The lower half of a small robot's drive gearbox also guides the swivelling wheel unit beneath it. Datum is the swivel axis at floor level. The case sits on a plate at z = 29 mm with 2.55 mm locating holes at (−9, −7) and (10, 6), and on two screw posts at (−16.5, −12) and (4, 16.5), tops at z = 36.5. Its cover meets it at z = 38.

Inside are a motor of 20 mm diameter and 25 mm length, with flats 15 mm apart above and below and bearing bosses 6 mm across in front and 10 mm behind, axis along x at y = −2.95, z = 38, front face at x = 16; a 2 mm shaft at (5.95, −12.95) with a 16 mm gear; and a central shaft, 3 mm thick between shoulders at z = 21.3 and 31, that needs 0.25 mm end play. A bevel gear sits against its lower shoulder and a 20 mm gear against the upper one, each with a 5 mm hub. The wheel unit's sleeve, 6.6 mm in bore, spans z = 20.1 to 28.7. Its tyres can push sideways with 2.2 N at the floor. Shafts turn at up to 250 rpm, greased. Make 200,000 a year.

Shafts and sleeve run directly in this piece, so it is moulded in acetal, which slides well with grease and needs no bushes.

A hollow journal, 6.4 mm across at its tip, reaches down into the sleeve with 0.2 mm of play. If the whole 2.2 N acted 29 mm below its root, it would see 64 N mm / 24 mm³ = 2.7 MPa. The central shaft runs inside it in a 3.2 mm bore. From the upper face at z = 31 to the tip at z = 21.55 is 9.45 mm, against 9.7 mm between the shoulders, which leaves the 0.25 mm end play without adjustment.

Walls are 1.5 mm, but the one between gears and motor thins to 1.35 mm at its top. Half-round seats hold the motor's two bearing bosses, so its axis is set by the same tool as the shaft bores. Two 2.4 mm pins locate the case, and two ears take the posts' screws. Three bosses with raised collars centre the cover.

The model, in CadQuery:

```python
"""Gearbox case."""

from math import radians, sqrt, tan
import cadquery as cq

RIB = 1.2
FINE_DRAFT = 0.6
LEAD_IN = 0.3
BOSS, PILOT, CLEAR = 5, 1.84, 2.6  # for tapping screws 2.3
SHAFT_RUN = 2.2
SEAT = 5
TYRE_D = 26
AXLE_Z = TYRE_D / 2
WELL_TOP = 29
JOURNAL = 6.4
THRUST_RING = 15
MODULE = 0.5
WHEEL_TEETH, PINION_TEETH, OUTPUT_TEETH = 30, 19, 38
COARSE_MODULE = 0.7
TAKE_OFF_TEETH = 17
MITRE_BACK = 8.3
SHAFT_BODY = 3
END_PLAY = 0.25
WORM_D = 5
GEAR_HUB = 5
TAKE_OFF_X = COARSE_MODULE * TAKE_OFF_TEETH / 2
TAKE_OFF_Y = -sqrt((MODULE * (PINION_TEETH + OUTPUT_TEETH) / 2) ** 2 - TAKE_OFF_X**2)
WORM_Y = TAKE_OFF_Y + (MODULE * WHEEL_TEETH + WORM_D) / 2
SPLIT = 38
GEAR_FLOOR = 31
GEARBOX_WALL = 1.5
GEAR_ROOM, GEAR_ROOM_AT = (25.5, 33), (1.75, -5.5)
MOTOR_D = 20
MOTOR_LENGTH = 25
MOTOR_FACE = 16
GEARBOX_SCREWS = [((-16.5, 2), 0), ((21.5, -18.5), 90), ((33.5, 12.7), 270)]  # with the way to the wall
GEARBOX_EARS = [((-16.5, -12), 0), ((4, 16.5), 270)]
GEARBOX_DOWELS, DOWEL = [(-9, -7), (10, 6)], 2.4


def split_plane(at, way=0):
    """A workplane on the split, with its x axis turned the given way."""
    return cq.Workplane("XY", origin=(*at, SPLIT)).transformed(rotate=(0, 0, way))


def lean(height, angle=FINE_DRAFT):
    return height * tan(radians(angle))


def turned(*corners):
    """Revolves the (r, z) corners about z."""
    return cq.Workplane("XZ").polyline(corners).close().revolve(360, (0, 0, 0), (0, 1, 0))


def peg(d, root, tip):
    """A drafted round boss or core that is d across at its tip."""
    return turned((0, root), (d / 2 + lean(abs(tip - root)), root), (d / 2, tip), (0, tip))


def bore(d, mouth, end, land=None):
    """A straight hole with a lead-in at its mouth; a long one is straight only over the land at its end, and drafted before."""
    way = 1 if end > mouth else -1
    r = d / 2 + (lean(abs(end - mouth) - land) if land else 0)
    waist = [(d / 2, end - way * land)] if land else []
    return turned((0, mouth), (r + LEAD_IN, mouth), (r, mouth + way * LEAD_IN), *waist, (d / 2, end), (0, end))


def pilot(d, mouth, end):
    """A drafted hole for a tapping screw, with a lead-in."""
    inward = LEAD_IN if end > mouth else -LEAD_IN
    return turned((0, mouth), (d / 2 + LEAD_IN, mouth), (d / 2, mouth + inward), (d / 2 - lean(abs(end - mouth)), end), (0, end))


def gear_room(bottom, grow=0):
    outline = cq.Sketch().rect(GEAR_ROOM[0] + 2 * grow, GEAR_ROOM[1] + 2 * grow).vertices().fillet(5 + grow)
    return split_plane(GEAR_ROOM_AT).placeSketch(outline).extrude(bottom - SPLIT, taper=FINE_DRAFT)


def motor_room(bottom, grow=0):
    return (
        split_plane((MOTOR_FACE + MOTOR_LENGTH / 2, WORM_Y))
        .rect(MOTOR_LENGTH + 0.3 + 2 * grow, MOTOR_D + 0.3 + 2 * grow)
        .extrude(bottom - SPLIT, taper=FINE_DRAFT)
    )


def motor_seats():
    """Half-round seats for the motor's two bearing bosses, and a way out for its tags."""
    front = (MOTOR_FACE, WORM_Y, SPLIT)
    back = (MOTOR_FACE + MOTOR_LENGTH + 1, WORM_Y, SPLIT)
    return (
        cq.Workplane("YZ", origin=front).circle(3.05).extrude(3, both=True)
        .union(cq.Workplane("YZ", origin=back).circle(5.05).extrude(2, both=True))
        .union(cq.Workplane("XY", origin=back).box(4, MOTOR_D - 2, 2.4))
    )


def ear(at, way, width=6.4):
    r = width / 2
    return (
        split_plane(at, way)
        .moveTo(0, -r)
        .lineTo(4.6, -r)
        .lineTo(4.6, r)
        .lineTo(0, r)
        .threePointArc((-r, 0), (0, -r))
        .close()
        .extrude(-GEARBOX_WALL)
    )


floor = WELL_TOP + GEARBOX_WALL
case = gear_room(WELL_TOP, GEARBOX_WALL).union(motor_room(WELL_TOP, GEARBOX_WALL))
for at, way in GEARBOX_SCREWS:
    rib = split_plane(at, way).center(2.5, 0).rect(5, RIB + 0.2).extrude(WELL_TOP - SPLIT, taper=FINE_DRAFT)
    case = case.union(rib)
for at, way in GEARBOX_EARS:
    case = case.union(ear(at, way))
case = case.cut(gear_room(floor)).cut(motor_room(floor)).cut(motor_seats())

dowel = turned((0, WELL_TOP), (DOWEL / 2, WELL_TOP), (DOWEL / 2, WELL_TOP - 1), (DOWEL / 2 - LEAD_IN, WELL_TOP - 1.5), (0, WELL_TOP - 1.5))
for x, y in GEARBOX_DOWELS:
    case = case.union(dowel.translate((x, y, 0)))

# Journal for the wheel unit, on a pad; the central shaft runs in its tip, close to the bevel gear
r, tip = JOURNAL / 2, AXLE_Z + MITRE_BACK + END_PLAY
case = (
    case
    .union(turned((0, tip), (r - LEAD_IN, tip), (r, tip + LEAD_IN), (r + lean(WELL_TOP - tip), WELL_TOP - LEAD_IN), (r + 0.4, WELL_TOP), (0, WELL_TOP)))
    .union(turned((0, floor), (THRUST_RING / 2, floor), (r, GEAR_FLOOR), (0, GEAR_FLOOR)))
    .cut(bore(SHAFT_BODY + 0.2, GEAR_FLOOR, tip, SEAT))
)

take_off = (TAKE_OFF_X, TAKE_OFF_Y, 0)
case = (
    case
    .union(peg(GEAR_HUB + 0.6, floor, GEAR_FLOOR).translate(take_off))
    .cut(bore(SHAFT_RUN, GEAR_FLOOR, WELL_TOP - 2).translate(take_off))
)

for (x, y), _ in GEARBOX_SCREWS:
    case = (
        case
        .union(peg(BOSS, SPLIT, WELL_TOP).translate((x, y, 0)))
        .union(peg(BOSS - 1, SPLIT, SPLIT + 0.6).translate((x, y, 0)))
        .cut(pilot(PILOT, SPLIT + 0.6, floor - 0.2).translate((x, y, 0)))
    )
for (x, y), _ in GEARBOX_EARS:
    case = case.cut(bore(CLEAR, SPLIT, SPLIT - GEARBOX_WALL).translate((x, y, 0)))

result = case
```
